A small cross pin locks the cover of a finger segment to the link inside it. Its two ends show on the finger's sides and should make a bright accent. Datum: middle of the segment, x across, y down from the back.

- The way through cover and link is 5.56 long by 2.46 deep, with its upper face near y 5.1.
- The cover's sides lie at x ±8.2 at that depth, and ±8.7 at y 7.6.
- In the middle the link has an open channel 3.8 wide.
- A 0.8 mm tendon may run across the pin's upper face, which must be smooth.
- A sensor band 0.5 thick goes round the cover, with windows of 5.8 × 2.7. The pin's ends should keep it from sliding.
- It goes in by hand from one side, stays in, and can be pushed out again through the other.
- 200,000 a year.

The pin has to hold by itself and still come out, so it carries its own spring. A slot of 11 × 1 mm frees a bar 1 mm thick along one side. On it a 0.4 mm barb, 3.6 mm wide, snaps into the link's channel. For a bar fixed at both ends and pushed at its middle, the strain is about 12 × 1 × 0.4 / 11² = 4%. But the barb leaves each wall at its steep corner, 1.8 mm off the middle, and there the strain is about 1.5 × 11 × 1 × 0.4 / (7.3 × 3.7²) = 6.6%. Acetal takes that for the moment of the snap in a single fitting, but not over and over, so a pin that has been pushed out is replaced by a new one. One flank of the barb is sloped, so that a firm push frees it.

The body is 5.6 × 2.5 mm, 0.04 mm more than its way, and doesn't rattle. Acetal is slippery for the tendon, but the slot cuts a 1 mm gap across the tendon's way, and sharp edges there would chafe it. So the slot's upper rim and the two long upper edges are rounded to 0.4 mm, and the taut tendon bridges the slot, which is 1.8 mm wide at the top. The barb is too small for such a round. It starts 0.8 mm below the upper face instead, where a tendon that comes up to the pin at less than about 50° doesn't touch it.

At 19.2 mm long, the bevelled ends stand up to about 1 mm out of the cover. That is enough to pass the band and hold it in place. Gold-coloured acetal gives the accent without paint, and at this volume an injection mould is the obvious way.

The model, in CadQuery:

```python
"""Segment key. It pins a shell to its link; its bevelled ends are the gold marks on the digits' sides. It goes in from +x, and is pushed on through to take it out."""

import cadquery as cq

PLAY = 0.2
WINDOW_L, WINDOW_H, KEY_BEVEL = 5.6, 2.5, 1.6
KEYS = {"segment": (5.1, 9.6), "tip": (4.3, 8.4)}  # the gold keys in the windows: depth of their tops, half their length
KEY_BARB = 0.4
KEY_SPRING = 1
KEY_SLOT = (11, 1)
KEY_ROUND = 0.4  # on the upper edges that the tendon crosses
EYE_W = 3.8


def both_sides(corners):
    return [*corners, *[(-c[0], *c[1:]) for c in reversed(corners)]]


def level(y):
    """The plane at this y, with x and z as its axes; a negative extrusion from it runs toward +y."""
    return cq.Workplane("XZ", origin=(0, y, 0))


kind = "segment"

top, half = KEYS[kind]
key = (
    cq.Workplane("XY")
    .polyline(both_sides([(half - 1.3, top), (half, top + KEY_BEVEL), (half - 0.2, top + WINDOW_H)]))
    .close()
    .extrude(WINDOW_L / 2, both=True)
)

# the barb faces the digit's root, and lies below the tendon's way
ledge, side = (EYE_W - PLAY) / 2, -WINDOW_L / 2
barb = (
    level(top + 2 * KEY_ROUND)
    .polyline([(-ledge, side), (0, side - KEY_BARB), (ledge, side - KEY_BARB), (ledge, side)])
    .close()
    .extrude(2 * KEY_ROUND - WINDOW_H)
)

slot = (
    level(top)
    .center(0, KEY_SPRING + (KEY_SLOT[1] - WINDOW_L) / 2)
    .slot2D(*KEY_SLOT)
    .extrude(-WINDOW_H)
)

key = key.union(barb).cut(slot)
key = key.faces("<Y").edges("not (<X or >X)").fillet(KEY_ROUND)  # the upper face's long edges and the slot's rim

result = key
```
